- The white of a robot's left eye, which carries a camera and pans ±30°.
- Datum: the eye's centre.
- Lids: their shells turn round it at 16.5 mm radius.
- Cross inside: the eye turns on two upright 2 mm pins that stand out of its ends at ±11 mm. A fixed support 9 mm wide comes in from behind, and in it the cross tilts ±20° together with the eye.
- Iris: a disc 15 mm across, its back 12.6 mm ahead of the centre.
- Camera: 8 mm across, with its shoulder at the same 12.6 mm. Its cable leaves its side toward the nose, 7 mm ahead of the centre, and then runs backward.
- Push rod: an M2 ball link at eye height, 9.5 mm outward. Its ball has a 7 mm long neck, is screwed on from above, and pushes with up to 19 N.
- Seen from half a metre. 60 a year.

The surface is looked at closely and the inside is crowded, which suits a resin print: smooth outside, free shapes within. The ball is 32 mm across and clears the lids by 0.5 mm.

It is a shell 1.5 mm thick, open from 3 mm behind the centre, so that cross, support and cable have room as it pans and tilts. In front the wall thickens to a web with a 15.1 mm pocket for the iris and an 8.1 mm hole for the camera. Both are glued there and so share one axis.

Bosses 5.6 mm across reach in to 0.15 mm from the cross and carry the pins' bores. These are reamed to 2.04 mm, because play would show as a trembling gaze. A third boss ends 3.5 mm below the centre, so the link's ball lies level with the eye. A 4.6 mm hole above it lets the screw and its driver in.

The part in build123d (millimetres):

```python
"""Left eyeball."""

from functools import cache
from build123d import *

EYE_R = 16
IRIS_D = 15
SMALL_LINK = (2, 4.8, 3, 7, 7, 2.2, 3.8, 13)
PILOT_2 = 1.6
PIN_FIT = 2.04
END_PLAY = 0.15
PAN_ARM = 9.5


def box(x0, x1, y0, y1, z0, z1):
    return Solid.make_box(abs(x1 - x0), abs(y1 - y0), abs(z1 - z0), Plane((min(x0, x1), min(y0, y1), min(z0, z1))))


def rod(d, start, end):
    start, end = Vector(start), Vector(end)
    return Solid.make_cylinder(d / 2, (end - start).length, Plane(start, z_dir=end - start))


def turned(profile):
    """A solid of revolution about z from (radius, z)."""
    return Solid.revolve(Face(Wire.make_polygon([(r, 0, z) for r, z in profile])), 360, Axis.Z)


def reamed(d, start, end):
    """A pivot's bore, with a lead-in at each end."""
    start, end, r = Vector(start), Vector(end), d / 2
    length = (end - start).length
    return turned([(0, -1), (r + 0.3, -1), (r + 0.3, 0), (r, 0.3), (r, length - 0.3), (r + 0.3, length), (r + 0.3, length + 1), (0, length + 1)]).moved(Plane(start, z_dir=end - start).location)


IRIS_SEAT = -12.6
CAMERA_D = 8
POLE = 11


@cache
def make_left_eyeball():
    with BuildPart() as eyeball:
        Sphere(EYE_R, rotation=(90, 0, 0))
        room = Solid.make_sphere(EYE_R - 1.5, Plane.XZ).cut(rod(IRIS_D + 2, (0, -17, 0), (0, -10, 0)), rod(5.6, (PAN_ARM, 0, -17), (PAN_ARM, 0, -SMALL_LINK[3] / 2)),
                                                            *(rod(5.6, (0, 0, side * (POLE + END_PLAY)), (0, 0, side * 17)) for side in (1, -1)))
        add([room, box(-20, 20, 3, 20, -20, 20)], mode=Mode.SUBTRACT)
        add([rod(IRIS_D + 0.1, (0, -17, 0), (0, IRIS_SEAT, 0)), rod(CAMERA_D + 0.1, (0, -17, 0), (0, 0, 0)), reamed(PIN_FIT, (0, 0, 0.1 - EYE_R), (0, 0, EYE_R - 0.1)),
             rod(PILOT_2, (PAN_ARM, 0, 0), (PAN_ARM, 0, -10)), rod(4.6, (PAN_ARM, 0, 0), (PAN_ARM, 0, 17)), box(PAN_ARM - 2.3, PAN_ARM + 2.3, 0, 4, 0, 17)], mode=Mode.SUBTRACT)
    return eyeball.part


result = make_left_eyeball()
```
